An upright plate stiffens the welded chassis of a lifting robot lengthwise; 400 are needed a year, and the second in each robot stands turned by half a turn. Measured from the robot's middle and the base plate's top, and alike at both ends unless noted, it carries a seat pad (underside 196 high, x = 306 to 374) that pulls up with 4.4 kN, and a 12 mm caster plate (underside 135 high) that pushes up with 4.9 kN through 30 mm tabs at x = 430 and 504. The caster sweeps a 110 mm radius about x = 467, its centre 61 mm beside the plate's face, up to 105 high. A cross wall meets the girder at x = 524, a tray rests on it 97 high with M4 screws at x = ±182, and a shaft passes at x = 75 on one side only, 44 high, beside its 40 mm coupling. Cables must cross it near the seat pads.

This is a flat plate with many openings, so I laser-cut it from 8 mm S235, which welds easily. It rises to a tower under each seat pad and arches over each caster. The foot ends at x = 368, where the sweep reaches x = 375.

The caster's plate bears up into two notches. At the inner one's edge, 2.45 kN x (89 + 15) mm = 255 N m acts on a section 8 x 39.5 mm, which gives 123 MPa against 235 at yield.

Tabs 30 mm long locate it in the base plate and the seat pads, so the welder needs no measuring. The shaft passes a 48 mm hole, into which its coupling can slide with 4 mm to spare all round. I cut that hole at both x = 75 and -75, so one piece serves both sides. Slots of 80 x 40 in the towers let the cables through. The tray's M4 threads go 9 mm deep into the top edge.

CAD program (CadQuery, mm):

```python
"""Inner girder, drawn flat: x runs from the robot's middle, y up from the floor, which lies 35 mm below the base plate's top."""

import cadquery as cq

BASE_Z = 25
BASE_T = 10
BASE_TOP = BASE_Z + BASE_T
CONE_PROUD = 2
BED_Z = BASE_TOP + CONE_PROUD
TAB_L, TAB_H, TAB_PLAY = 30, 8, 0.2  # every welded plate stands with its tabs in slots; the play is each way
GIRDER_TABS = (-160, 160)
GIRDER_T = 8
GIRDER_TOP = 132
BULKHEAD_X = 524
HEAVY_T = 12
CASTER_X = 467
CASTER_H = 170
CASTER_DECK_L = 104
DECK_TABS = [CASTER_X + s * (CASTER_DECK_L - TAB_L) / 2 for s in (-1, 1)]
INNER_ARCH_X = 368
HAUNCH = 28
ARCH_TOP = 196
TOWER_FOOT, TOWER_X, TOWER_END = 215, 306, 374
TOWER_MIDDLE = (TOWER_X + TOWER_END) / 2
SEAT_Z = 243
TRAY_SCREW_X = 182
LINE_Z = BED_Z + 42
CROSS_X = 75
COUPLING_D = 40
GIRDER_THREAD = 9
PITCH = {3: 0.5, 4: 0.7, 5: 0.8, 6: 1, 8: 1.25, 10: 1.5}


def mirrored(half):
    """A whole outline from its half at +x, listed from bottom to top."""
    return [*half, *[(-x, y) for x, y in reversed(half)]]


def tapped(wp, d, depth):
    """Blind threads, drilled three pitches deeper."""
    return wp.cboreHole(round(d - PITCH[d], 1), d, depth, depth + 3 * PITCH[d])


def girder(arch, end, line_holes, hole):
    """It rises to a tower under each seat pad, and arches over each caster, whose deck bears up into two notches."""
    top = SEAT_Z - HEAVY_T
    outline = mirrored([
        (arch, BASE_TOP),
        (arch, CASTER_H - HAUNCH),
        (arch + HAUNCH, CASTER_H),
        (end, CASTER_H),
        (end, ARCH_TOP),
        (TOWER_END, top),
        (TOWER_X, top),
        (TOWER_FOOT, GIRDER_TOP),
    ])
    tabs = [(x, BASE_TOP) for x in GIRDER_TABS] + [(-TOWER_MIDDLE, top), (TOWER_MIDDLE, top)]
    plate = (
        cq.Workplane("XY")
        .polyline(outline).close()
        .extrude(GIRDER_T)
        .pushPoints(tabs)
        .rect(TAB_L, 2 * TAB_H)
        .extrude(GIRDER_T)
        .pushPoints([(s * x, CASTER_H) for x in DECK_TABS for s in (-1, 1)])
        .rect(TAB_L + 2 * TAB_PLAY, 2 * HEAVY_T)
        .cutBlind(GIRDER_T)
        .pushPoints([(x, LINE_Z) for x in line_holes])
        .circle(hole / 2)
        .cutBlind(GIRDER_T)
        .pushPoints([(-TOWER_X - 10, GIRDER_TOP), (TOWER_X + 10, GIRDER_TOP)])  # ways for the cables
        .slot2D(80, 40, 90)
        .cutBlind(GIRDER_T)
    )
    screws = (
        plate.copyWorkplane(cq.Workplane("ZX", origin=(0, GIRDER_TOP, GIRDER_T / 2)))
        .pushPoints([(0, -TRAY_SCREW_X), (0, TRAY_SCREW_X)])
    )
    return tapped(screws, 4, GIRDER_THREAD)


result = girder(INNER_ARCH_X, BULKHEAD_X, (-CROSS_X, CROSS_X), COUPLING_D + 8)
```
